- Lets a fitter set the mesh of a rack and pinion finely, by lifting the plate that carries motor, reducer and pinion.
- Datum: the middle of that drive plate's top edge, which is 15.9 mm thick.
- In the edge: two M5 threads, 14 mm deep, 8 mm to each side.
- Ahead of the drive plate lies a fixed saddle. Its rear edge is 8 mm from the datum, and its top face 4 mm lower than the drive plate's edge.
- An M6 × 16 set screw must press on the saddle, at least 10 mm in from its rear edge.
- The drive plate moves 1.5 mm up or down.
- Load: about 100 N, the weight of the drive. Other screws hold it once the mesh is set.
- 150 a year.

Turning the set screw down on the saddle has to pull the drive plate up, so this part is a short arm that reaches from one over the other.

It is laser-cut from 9.53 mm S235 plate, 36 × 42 mm, then drilled and tapped. Two M5 × 20 screws hold it on the drive plate's edge, with 10.5 mm of thread. The M6 thread stands 22 mm ahead of them, 14 mm in from the saddle's edge. The thickness gives it one and a half diameters of thread, so it needs no nut.

Across the screw holes the bending stress is 100 × 22 / (25 × 9.53² / 6) = 6 MPa. The 4 mm gap to the saddle still measures 2.5 mm when the drive is at its lowest.

The model, in CadQuery:

```python
"""Jack plate."""

import cadquery as cq


def both(*points):
    """Each point and its mirror image across the first coordinate."""
    return [(side * u, v) for side in (-1, 1) for u, v in points]


PLATE_10 = 9.53
CLEAR = {3: 3.4, 4: 4.5, 5: 5.5, 6: 6.6, 8: 9, 10: 11, 12: 13.5, 14: 16}  # clearance holes, up to M12 as in ISO 273
JACK_HOLES, JACK_SCREW = both((8, 0)), (0, -22)  # from the middle of the drive plate's top


def make_jack_plate():
    return (
        cq.Workplane("XY")
        .center(0, -13)
        .rect(36, 42)
        .extrude(PLATE_10)
        .edges("|Z")
        .fillet(4)
        .cut(cq.Workplane("XY").pushPoints(JACK_HOLES).circle(CLEAR[5] / 2).extrude(PLATE_10))
        .cut(cq.Workplane("XY").pushPoints([JACK_SCREW]).circle(6 / 2).extrude(PLATE_10))
    )


result = make_jack_plate()
```
